An AC solenoid in a hydraulic valve needs its moving core. It slides in an oil-filled tube and pushes the valve spool through a loose pin. Distances are in mm from the face of the fixed pole.

- The tube's bore is 19.3.
- At rest, the end of the push pin is at 2.5. The pin is a hexagon, 4 across flats, on the axis.
- The core travels 2.5 to touch the pole.
- When the opposite solenoid works, the push pin drives this core back 2.5 from rest. It must not touch the override pin's head, 8.5 in diameter, whose face is at 26.8.
- The coil's outer frame feeds flux in through the tube wall between 18.2 and 21, and the core must fill that zone when seated.
- The flux alternates at 50 or 60 Hz.
- Mineral oil, -20 to 70 °C; 40,000 a year.

Length comes first. Seated on the pole, the core must reach 21 mm to fill the frame's flux zone. At rest it starts at 2.5 mm and needs another 2.5 mm behind it before 26.8 mm, so it can be 21.8 mm at most. I make it 21 mm, which leaves 0.8 mm spare behind the idle core.

The material is magnetic stainless 430, turned, ground undersize by twice the plating's thickness, and nickel plated for wear to a finished 19.14 mm. That leaves 0.08 mm all round in the bore.

Such a narrow gap passes little oil, and a solid core would carry eddy currents. Four slots, 1 mm wide and 7 mm deep, answer both: they add about 28 mm² of oil passage and break up the current paths. They run the full length, so a saw can cut them. A solid centre of 5.1 mm remains, enough to bear on the push pin, which is 4.6 mm over its corners. Both rims have 0.25 mm chamfers.

The model, in CadQuery:

```python
"""Armature."""

import cadquery as cq

TUBE_BORE = 19.3
EDGE = 0.25
ARMATURE_D = TUBE_BORE - 0.16
ARMATURE_L = 21
SLOT_W = 1
SLOT_DEPTH = 7

# slots pass the oil and break the eddy currents
slots = (
    cq.Workplane("XY")
    .polarArray(ARMATURE_D / 2, 0, 360, 4)
    .rect(2 * SLOT_DEPTH, SLOT_W)
    .extrude(ARMATURE_L)
)

armature = (
    cq.Workplane("XY")
    .circle(ARMATURE_D / 2)
    .extrude(ARMATURE_L)
    .edges("%CIRCLE")
    .chamfer(EDGE)
    .cut(slots)
)

result = armature
```
